- Soft face that shuts a gas valve when its current stops.
- Datum: the sealing face, on the valve axis.
- Below it stands a metal seat: 1.3 mm bore, 1.7 mm land, widening at 45° to 3.1 mm.
- Above it is a stainless holder with a flat head 8 mm across and 2.6 mm thick. The seal must lie flush with the head's face and never come out.
- Closing force 3.7 N. The springs behind it have 4.4 N/mm in all, so any lasting dent lowers the force.
- Inlet pressure up to 10 bar from below.
- Dry air, nitrogen and carbon dioxide at -10 to 70 °C, oxygen to 60 °C; open and shut for weeks in rooms up to 50 °C, under a warm coil.
- 2,000 a year.

The land measures 0.94 mm², so 3.7 N presses on it with about 3.9 MPa: enough to dent rubber, and a dent costs force. A set of 0.1 mm takes 0.44 N, or 12%. FKM suits the gases and the warmth, and ordinary grades stay elastic down to about -15 °C.

The disc is 1.2 mm thick, ten times the 0.12 mm that I allow the seat to sink in. Its face is 5 mm across, so the rubber reaches 0.95 mm past the nozzle all round.

A glued disc could be lifted by gas creeping behind it. I mould the rubber straight into the holder instead. Its back 0.7 mm widens to 5.8 mm and locks behind a 0.5 mm lip of metal, with 1.1 mm of the holder's head left outside it. The mould also makes the face flush with the head.

The part in OpenSCAD (millimetres):

```openscad
// Seat seal. The sealing face, the brief's datum, lies at z = 3.38 and looks down;
// z = 0 is the underside of the valve body.

$fn = 96;

SEAT_Z = 3.5;
SEAL_D = 5;
SEAL_T = 1.2;
ANCHOR_D = 5.8;
ANCHOR_T = 0.7;
SEAL_BITE = 0.12;
SEAL_Z = SEAT_Z - SEAL_BITE;

floor_z = SEAL_Z + SEAL_T;

// A solid of revolution about z, from [diameter, z] corners.
module turned(profile) {
    rotate_extrude()
        polygon([for (p = profile) [p[0] / 2, p[1]]]);
}

turned([
    [0, SEAL_Z],
    [SEAL_D, SEAL_Z],
    [SEAL_D, floor_z - ANCHOR_T],
    [ANCHOR_D, floor_z - ANCHOR_T],
    [ANCHOR_D, floor_z],
    [0, floor_z]
]);
```
